- Job: stands inside a coil spring and carries the rubber end stop for a swinging suspension arm.
- Datum: the face of the 5 mm plate that it stands on, with a 6.6 mm hole on the post's axis.
- Spring: 22 mm inside, 26 mm outside; it sits on the same plate and is 96 mm long at mid travel.
- Stop: a rubber ring, 18 mm outside, 9.2 mm bore and 6 mm high. Its free face must lie 84.5 mm from the plate. The arm tilts 6° before it touches.
- Load: up to 400 N along the axis when the arm hits the stop.
- Some posts stand and some hang, so the ring must stay on by itself.
- Indoors, with some spray from wet floors.
- 2000 a year.

The stop's height fixes the length: 84.5 less the 6 mm ring leaves a 78.5 mm body. I turn it from 16 mm hexagon bar in 6061. The flats give a spanner its hold while the screw is tightened, and the corners, 18.5 mm across, still clear the 22 mm spring by 1.8 mm all round.

One M6 thread in the foot, 16 mm deep, takes a screw through the plate. At the other end a 10 mm nose stretches the ring's 9.2 mm bore, so the ring grips when the post hangs. The nose is 3 mm long, half the ring's height, which leaves 3 mm of rubber to squash before metal meets the arm.

400 N over about 190 mm² is 2 MPa, so strength decides nothing here. Both ends have broken corners.

The model, in CadQuery:

```python
"""Guide post. Stands in a spring, and carries the rubber stop on its nose."""

import math
import cadquery as cq

WALL = 3  # the product's outer shells; here it only helps to set the heights of the two plates
FAR = 700  # beyond the product, for trimming
PITCH = {3: 0.5, 4: 0.7, 5: 0.8, 6: 1, 8: 1.25, 12: 1.75}
SKIRT_Z = 23
SHELL_TOP_Z = 247
BASE_Z = SKIRT_Z + WALL
BASE_T = 5
FLOOR_Z = BASE_Z + BASE_T
TOP_T = 5
TOP_Z = SHELL_TOP_Z - WALL - TOP_T
HEX_BAR = 16
PIVOT_Z = (FLOOR_Z + TOP_Z) / 2
CARRIER_TAIL_H = 30
SPRING_SEAT_DEEP = 7
SPRING_L = TOP_Z - PIVOT_Z - CARRIER_TAIL_H / 2 + SPRING_SEAT_DEEP
BUMP_H = 6
BUMP_GAP = 11.5
GUIDE_NOSE_D = 10
GUIDE_NOSE_L = 3
GUIDE_L = SPRING_L - BUMP_GAP - BUMP_H
TAP_DEEP = {6: 16, 8: 22, 12: 20}  # full thread in blind holes


def tan(degrees):
    return math.tan(math.radians(degrees))


def tapped_end(d):
    """Half the section (r, z) of a blind thread in the foot of a round piece, from the axis to its mouth."""
    core, deep = (d - PITCH[d]) / 2, TAP_DEEP[d]
    drilled = deep + 4 * PITCH[d]
    return [(0, drilled + core / tan(59)), (core, drilled), (core, deep), (d / 2, deep), (d / 2, 0)]


def spigot(d, z, length):
    return [(d / 2, z), (d / 2, z + length - 0.5), (d / 2 - 0.5, z + length)]


flats = HEX_BAR
length = GUIDE_L
foot = tapped_end(6)
top = [*spigot(GUIDE_NOSE_D, GUIDE_L, GUIDE_NOSE_L), (0, GUIDE_L + GUIDE_NOSE_L)]

r = flats / 2
turned = (
    cq.Workplane("XZ")
    .polyline([*foot, (r - 0.5, 0), (r + 2, 2.5), (r + 2, length - 2.5), (r - 0.5, length), *top])
    .close()
    .revolve(360, (0, 0, 0), (0, 1, 0))
)
bar = cq.Workplane("XY").polygon(6, flats / math.cos(math.radians(30))).extrude(FAR)

result = turned.intersect(bar)
```
